Seal the lid of a boat's battery to the rim of its case. Rain, spray and hosing (IP65) must stay out, and the lid comes off now and then for service.

Lid and rim are flat plates, 320 x 352 mm. The rim's opening is 274 x 292 mm, centred, which is our datum. Twelve M4 studs clamp the lid: at x = ±150 with y = -120, 0 and 120, and at y = ±160 with x = -100, 0 and 100. A loose spacer ring, 8 mm outside and 2 mm high, sits on each stud and fixes the gap at 2 mm; it should not get lost when the lid is lifted. Four locating posts, 6 mm across, pass through 8 mm holes in both plates at (-151, ±166) and (147, ±169).

Forty boats a year, one each.

The spacers fix a 2 mm gap, so the seal must be soft enough to close without bending the plates. Closed-cell EPDM sponge, 3 mm thick, is squeezed by a third and soaks up no water. It is cut flat from sheet to a program, since 40 a year don't call for a die.

The outline is that of the plates. The opening is 276 x 294 mm, 1 mm back from the rim's edge all round, so the squeezed sponge doesn't bulge into the case.

The studs stay outside the seal. Between the opening and their holes runs an unbroken band at least 8.1 mm wide, so no stud needs sealing of its own.

The stud holes are 7.7 mm. They grip the 8 mm spacers lightly, which stay in the gasket when the lid is off. The post holes are 8 mm like those in the plates.

The model, in FreeCAD:

```python
"""Battery gasket."""

import FreeCAD as App
import Part
from FreeCAD import Vector

GASKET_T = 3
SPACER_GRIP = 7.7
TOP_HALF = 176
POST_Y = 169
POST_TIP = 6
BATTERY_POSTS = (-342, -44)
KEY_POST_Y = 166  # the bow pair stands closer, so that the battery seats one way only
BATTERY_X, BATTERY_L = -191, 320
CASE = (278, 296)
CASE_T = 2
CASE_STUDS = [(x, y) for x in (-150, 150) for y in (-120, 0, 120)] + [(x, y) for x in (-100, 0, 100) for y in (-160, 160)]


def panel(x0, x1, half, radius=3):
    box = Part.makeBox(x1 - x0, 2 * half, GASKET_T, Vector(x0, -half, 0))
    corners = [e for e in box.Edges if e.BoundBox.ZLength > GASKET_T / 2]
    return box.makeFillet(radius, corners)


def holes(places, d):
    """Cylinders of diameter d, to be cut."""
    return [Part.makeCylinder(d / 2, GASKET_T, Vector(x, y, 0)) for x, y in places]


BATTERY_POST_PLACES = [(x, side * y) for x, y in zip(BATTERY_POSTS, (KEY_POST_Y, POST_Y)) for side in (-1, 1)]
CASE_POSTS = [(x - BATTERY_X, y) for x, y in BATTERY_POST_PLACES]
POST_HOLE = POST_TIP + 2


def case_opening(grow):
    return panel(CASE_T - CASE[0] / 2 - grow, CASE[0] / 2 - CASE_T + grow, CASE[1] / 2 - CASE_T + grow, 1 + grow)


grow = 1
stud_hole = SPACER_GRIP

rim = panel(-BATTERY_L / 2, BATTERY_L / 2, TOP_HALF)
rim = rim.cut([case_opening(grow), *holes(CASE_STUDS, stud_hole), *holes(CASE_POSTS, POST_HOLE)])

result = rim
Part.show(result)
```
